The lift cylinder of a pallet stacker stands upright between the truck's two legs, and this piece carries it. Taking the cylinder's axis as datum: its foot is 73 mm across, with a spigot of 30 mm that reaches 17 mm down, and it presses with 17 kN at full load. The legs' inner faces are 237.9 mm apart and their steel bars lie 22 to 78 mm above the floor; the foot must stand at 78. A 12.7 mm bulkhead rests at the same level, 112 to 125 mm ahead of the axis. Fork parts come down 55 mm behind it. A height encoder needs two M5 screws, 94 mm to the left, one 47 mm ahead and one 36 mm behind. The yearly need is 200.

The piece bridges 238 mm and takes 17 kN in the middle. I make it a flat plate welded to both legs and to the bulkhead. Counting only the legs as supports, the moment is 17 kN x 238 mm / 4 = 1.01 kNm. Across the spigot's hole 143.5 mm of width remain, and 19 mm plate then sees 116 MPa. Plate of 12.7 mm would see 262 MPa, too much for a load that comes at every lift. S355 in 19 mm it is.

That thickness also swallows the whole 17 mm spigot, so nothing hangs below. The hole is 30.5 mm: it locates the foot, while the plate's face carries it.

The plate is 174 mm long. It runs forward under the full thickness of the bulkhead, and stops 49 mm behind the axis, 6 mm short of the descending fork parts. Laser cutting gives the outline and the spigot's hole. The encoder's two holes are too small for the laser in 19 mm plate: they are drilled 4.2 mm and tapped M5. The model draws them at the thread's 5 mm, so they stay out of the cutting file.

The model, in FreeCAD:

```python
"""Cylinder seat. The cylinder's axis stands at x = RAM_X, y = 0; ahead is -x and left is -y. z = 0 is the plate's underside, 58.95 above the floor."""

import FreeCAD as App
import Part
from FreeCAD import Vector


def grid(us, vs):
    return [(u, v) for u in us for v in vs]


T19 = 19.05
BAY_REAR = -292
FORK_Y = 190
LEG_IN = 52
RAM_X = -167
WIRE_X, WIRE_Y = -148, -94  # draw-wire encoder
WIRE_SCREWS = grid((WIRE_X - 66, WIRE_X + 17), [WIRE_Y])
HEEL_BACK = -112


def drill(shape, points, d):
    """Round holes through the plate."""
    return shape.cut([Part.makeCylinder(d / 2, T19 + 2, Vector(x, y, -1)) for x, y in points])


half = FORK_Y - LEG_IN - T19
seat = Part.makeBox(HEEL_BACK - 6 - BAY_REAR, 2 * half, T19, Vector(BAY_REAR, -half, 0))
seat = drill(seat, [(RAM_X, 0)], 30.5)
seat = drill(seat, WIRE_SCREWS, 5)

result = seat
Part.show(result)
```
